- Clamps a water tap in a 1.5 mm control panel and hides the tap's works from the cook.
- Datum: panel's front face, on the tap's axis.
- Tap body: a male M22x1 thread stands 6 mm out of the panel; a 36 mm shoulder bears behind it.
- Tap works inside: 20 mm collar up to 8.5 mm, 15 mm hexagon up to 14.5 mm, 12.4 mm neck up to 21.5 mm.
- The turning handle's underside is at 23.5 mm and must not rub.
- The panel's hole for the tap is 22.5 mm wide. A notch in its edge, which holds an anti-turn pin, reaches 14.85 mm from the hole's middle and should not show. The pin takes the turning force.
- In sight, wiped with wet cloths and detergent. 600 a year.

Clamping and covering can be one piece: a nut tall enough to be a shroud. It is turned from free-cutting brass bar, drilled and tapped from behind in line with the axis, and chrome plated.

The foot is 31 mm wide, which covers the notch wherever the tap sits in its hole. The tap has 0.25 mm of play to each side there, so the notch can reach 15.1 mm from the tap's axis. A 30 mm foot would let up to 0.1 mm of it show; this one still covers it by 0.4 mm. Above the foot the body narrows to 26 mm and still has 2 mm of wall over the thread. The M22x1 thread is 9 mm deep, so the nut reaches the panel before the tap's 6 mm of thread runs out of room. Behind it, a 21 mm bore clears collar and hexagon.

The end has a 13 mm hole round the 12.4 mm neck. At 22 mm high, the shroud stays 1.5 mm under the handle.

The outside is smooth and easy to wipe, but it offers no flats, so it is tightened by hand or with a strap.

The part in FreeCAD (millimetres):

```python
"""Tap shroud. The nut that clamps the tap in the fascia and hides the headwork."""

import FreeCAD as App
import Part
from FreeCAD import Vector

TAP_NOSE = 6
TAP_THREAD = (22, 1)
SHROUD_FOOT, SHROUD_D, SHROUD_H, SHROUD_HOLE = 31, 26, 22, 13

d, pitch = TAP_THREAD
profile = Part.makePolygon([
    Vector(0, 0, SHROUD_H),
    Vector(SHROUD_D / 2 - 3, 0, SHROUD_H),
    Vector(SHROUD_D / 2, 0, SHROUD_H - 3),
    Vector(SHROUD_D / 2, 0, 6),
    Vector(SHROUD_FOOT / 2, 0, 4),
    Vector(SHROUD_FOOT / 2, 0, 0),
    Vector(0, 0, 0),
    Vector(0, 0, SHROUD_H),
])
shroud = Part.Face(profile).revolve(Vector(0, 0, 0), Vector(0, 0, 1), 360)

shroud = shroud.cut(Part.makeCylinder((d - pitch) / 2, SHROUD_H - 5))
shroud = shroud.cut(Part.makeCylinder(d / 2, TAP_NOSE + 3))
shroud = shroud.cut(Part.makeCylinder(SHROUD_HOLE / 2, SHROUD_H))

result = shroud
Part.show(result)
```
